- Carries five finger drives and an air box on the back of a right hand, in a rehabilitation glove, and closes round the wrist.
- Datum: middle of the box's front edge, on the wrap's outer face. X to the fingertips, Y to the thumb.
- Drives start at (X, Y; direction): index 66, 37; 11°. Middle 78.5, 15.5; 3°. Ring 71, -7.5; -6°. Little 57, -32; -13°.
- The thumb's starts at 35, 52, 14 mm lower, on a face tipped 61° from the hand's back.
- Stretch cloth for middle and ring finger begins on a line through X 99, leaning 4°. Thumb, index and little finger have cloths of their own, sewn to the wrap's edge where their drives start.
- A palm strap, sewn under the wrap beside the index, hooks on the outer flap.
- The box is glued on and covers 62 x 31 mm behind X 0, less a notch in the middle of its rear edge, 7 mm deep and 34 mm wide, narrowing to 18. Its screw, with a 4.2 mm head, is driven from the hand's side at (-17, 0).
- Hook tape, 1 mm thick, closes the wrist. Room for the wrist: 37 mm thick.
- Loads: 0.2 N m from each drive, a 30 N tug on the box.
- 20,000 a year, little sewing labour.

Five drives must keep their places on a soft hand, so one sheet carries them all and no seam can shift one against another. It is 2 mm laminated cloth with a loop face, cut and pierced on a steel-rule die. The loops let the hook tape grip anywhere, which sets the fit.

The sheet rolls round the hand on both sides. Toward the thumb it turns 3°, 58° and 119°; the face after the second roll is the one tipped 61° that the thumb's drive needs. Toward the little finger it turns twice by 90°. The two flaps overlap by 32 mm under the wrist.

The front edge follows the 4° line, so the stretch cloth butts against it. A 5 mm eye at (-17, 0) passes the screw's 4.2 mm head.

The wrap ends at X -24 and rolls away at the sides, so the box overhangs it at the rear corners and along both sides: only about half of the box, 880 mm², lies on the cloth and can be glued. I accept that, for a wrap that follows the wrist.

CAD program (CadQuery, mm):

```python
"""Hand wrap."""

import math
import cadquery as cq


def place(x, y=0, turn=0):
    """A frame in the flat, turned about Z."""
    return cq.Location((x, y, 0), (0, 0, 1), turn)


LITTLE_ROOT = place(57, -32, -13)
THUMB_DOWN, THUMB_BACK, THUMB_TURN = 9, 2, 13  # on the wrap's thumb facet
CLOTH = 2
TAPE_T = 1
STRIP_W, SEAM_GAP = 24, 0.3
LITTLE_ASIDE = 2.5  # the little finger's cloth lies toward the ring finger
LITTLE_EDGE = STRIP_W / 2 + LITTLE_ASIDE + SEAM_GAP
WRIST_END, HEEL_END, WRIST_DEEP = -24, 36, 41
BLUE_SEAM = place(99, 0, -4)  # runs along Y
INDEX_LINE, INDEX_ROLL, INDEX_R = place(69, 23.5, 101), 3, 12
THUMB_LINE, THUMB_ROLL, THUMB_R = INDEX_LINE * place(23, 23, 14), 58, 8
SIDE_LINE, SIDE_R, PALM_R, THENAR_R = LITTLE_ROOT * place(0, -4, -90), 7, 12, 8
BOX_SCREWS = [(-17, 0)]
DRIVER_EYE = 5  # in the wrap, under that screw


def spot(frame, x=0, y=0, z=0):
    return cq.Vector(*(frame * cq.Location((x, y, z))).toTuple()[0])


def direction(frame, x=0, y=0):
    return spot(frame, x, y) - spot(frame)


def flat_spot(frame, x, y, *radius):
    point = spot(frame, x, y)
    return (point.x, point.y, *radius)


def contour(corners):
    """A flat outline from corners (x, y) or (x, y, radius)."""
    points = [cq.Vector(x, y, 0) for x, y, *_ in corners]
    face = cq.Face.makeFromWires(cq.Wire.makePolygon(points, close=True))
    for x, y, radius in (corner for corner in corners if len(corner) > 2):
        point = cq.Vector(x, y, 0)
        nearest = min(face.Vertices(), key=lambda v: (v.Center() - point).Length)
        face = face.fillet2D(radius, [nearest])
    return face


def arc(radius, angle):
    return cq.Location((0, 0, -radius), (0, 1, 0), angle) * cq.Location((0, 0, radius))


def rolled(angle, radius, thick, share=1):
    return arc(radius + thick if angle > 0 else -radius, angle * share)


def allowance(angle, radius, thick):
    return math.radians(abs(angle)) * (radius + thick / 2)


def creases(chain, thick=CLOTH):
    """Start and end of each roll, as (frame in the flat, frame on the hand)."""
    move, out = cq.Location(), []
    for line, angle, radius in chain:
        end = (line * place(allowance(angle, radius, thick)), move * line * rolled(angle, radius, thick))
        out += [(line, move * line), end]
        move = end[1] * end[0].inverse
    return out


def crease_spot(crease, x):
    """The point of a crease, in the flat, that comes to lie at x along the hand."""
    flat, worn = crease
    return flat_spot(flat, 0, (x - spot(worn).x) / direction(worn, y=1).x)


def unrolled(crease, x, y, *radius):
    """The point of the flat that comes to lie at x, y on the level face beyond a crease."""
    flat, worn = crease
    return flat_spot(flat * worn.inverse * cq.Location((0, 0, spot(worn).z)), x, y, *radius)


def part_of(face, line, side):
    half_plane = cq.Face.makePlane(600, 600).moved(line * place(side * 300))
    return cq.Compound.makeCompound(face.intersect(half_plane).Faces())


def cloth(corners, thick, *chains):
    base, slabs, rolls = contour(corners), [], []
    for chain in chains:
        first = chain[0][0]
        rest, base, move = part_of(base, first, 1), part_of(base, first, -1), cq.Location()
        for k, (line, angle, radius) in enumerate(chain):
            if k:
                slabs.append((move, part_of(rest, line, -1)))
            length, sections = allowance(angle, radius, thick), []
            level = rest.moved(line.inverse)
            for share in (n / 8 for n in range(9)):
                x = min(max(share * length, 1e-4), length - 1e-4)
                across = cq.Edge.makeLine(cq.Vector(x, -300, 0), cq.Vector(x, 300, 0))
                cut = across.intersect(level).Vertices()
                y0, y1 = min(v.Y for v in cut), max(v.Y for v in cut)
                points = [cq.Vector(0, y, z) for y, z in ((y0, 0), (y1, 0), (y1, -thick), (y0, -thick))]
                section = cq.Wire.makePolygon(points, close=True)
                sections.append(section.moved(rolled(angle, radius, thick, share)))
            rolls.append(cq.Solid.makeLoft(sections).moved(move * line))
            rest = part_of(rest, line * place(length), 1)
            move = move * line * rolled(angle, radius, thick) * place(-length) * line.inverse
        slabs.append((move, rest))
    slabs.append((cq.Location(), base))
    solids = rolls + [
        cq.Solid.extrudeLinear(face, cq.Vector(0, 0, -thick)).moved(move)
        for move, flat in slabs
        for face in flat.Faces()
    ]
    return solids[0].fuse(*solids[1:], tol=1e-3).clean()


RADIAL = [(INDEX_LINE, INDEX_ROLL, INDEX_R), (THUMB_LINE, THUMB_ROLL, THUMB_R)]
THUMB_FACET = creases(RADIAL)[3]
FALL = cq.Vector(-direction(THUMB_FACET[1], x=1).z, -direction(THUMB_FACET[1], y=1).z, 0)
SLOPE = math.degrees(math.asin(FALL.Length))
FACET_W = (WRIST_DEEP - (THENAR_R + CLOTH) * (1 + math.cos(math.radians(SLOPE))) + spot(THUMB_FACET[1]).z) / FALL.Length
RADIAL.append((THUMB_FACET[0] * place(0, 0, math.degrees(math.atan2(FALL.y, FALL.x))) * place(FACET_W), 180 - SLOPE, THENAR_R))
FLAP_DEEP = WRIST_DEEP + TAPE_T + CLOTH
ULNAR = [
    (SIDE_LINE, 90, SIDE_R),
    (SIDE_LINE * place(allowance(90, SIDE_R, CLOTH) + FLAP_DEEP - SIDE_R - PALM_R - 2 * CLOTH), 90, PALM_R),
]
THUMB_SEAT = place(THUMB_DOWN, THUMB_BACK, THUMB_TURN - 90)


def little_edge(s, *radius):
    return flat_spot(LITTLE_ROOT, s, LITTLE_EDGE, *radius)


def on_seam(root, y):
    """Where a line along a frame's X crosses the seam between the wrap and the stretch cloth of middle and ring finger."""
    line = BLUE_SEAM.inverse * root * place(0, y)
    return flat_spot(root, -spot(line).x / direction(line, x=1).x, y)


def wrap_pattern():
    radial, ulnar = creases(RADIAL), creases(ULNAR)
    thumb, roll_end = THUMB_FACET[0] * THUMB_SEAT, allowance(INDEX_ROLL, INDEX_R, CLOTH)
    seam_y = spot(INDEX_LINE.inverse, *on_seam(INDEX_LINE * place(0, 0, -90), 0)).y
    thumb_y = spot(THUMB_FACET[0].inverse * thumb, 0, -THUMB_DOWN / math.cos(math.radians(THUMB_TURN))).y
    seat = RADIAL[2][0].inverse * thumb
    thenar, along = spot(seat), direction(seat, y=1)
    thenar_y = thenar.y - thenar.x * along.y / along.x
    corners = [
        *[crease_spot(crease, WRIST_END) for crease in radial],
        unrolled(radial[-1], WRIST_END, -10, 8),
        unrolled(radial[-1], HEEL_END - 12, -10, 12),
        crease_spot(radial[5], HEEL_END),
        flat_spot(RADIAL[2][0], 0, thenar_y),
        flat_spot(THUMB_FACET[0], 0, thumb_y),
        flat_spot(THUMB_LINE, -0.5, thumb_y - 2),
        flat_spot(INDEX_LINE, 24, 0),
        flat_spot(INDEX_LINE, roll_end + SEAM_GAP, 0),
        flat_spot(INDEX_LINE, roll_end + SEAM_GAP, seam_y),
        flat_spot(INDEX_LINE, 0, seam_y),
        on_seam(LITTLE_ROOT, LITTLE_EDGE),
        little_edge(30),
        little_edge(15),
        little_edge(0),
        flat_spot(SIDE_LINE, -0.5, 0),
        flat_spot(SIDE_LINE, 0, -0.5),
        crease_spot(ulnar[1], HEEL_END + 8),
        crease_spot(ulnar[2], HEEL_END + 2),
        crease_spot(ulnar[3], HEEL_END - 4),
        unrolled(ulnar[-1], 16, 22, 18),
        unrolled(ulnar[-1], WRIST_END, 22, 16),
        *[crease_spot(crease, WRIST_END) for crease in ulnar[::-1]],
    ]
    return corners, CLOTH, RADIAL, ULNAR


sheet = cloth(*wrap_pattern())
eyes = cq.Workplane("XY").pushPoints(BOX_SCREWS).circle(DRIVER_EYE / 2).extrude(1.5 * CLOTH, both=True)

result = cq.Workplane(obj=sheet).cut(eyes)
```
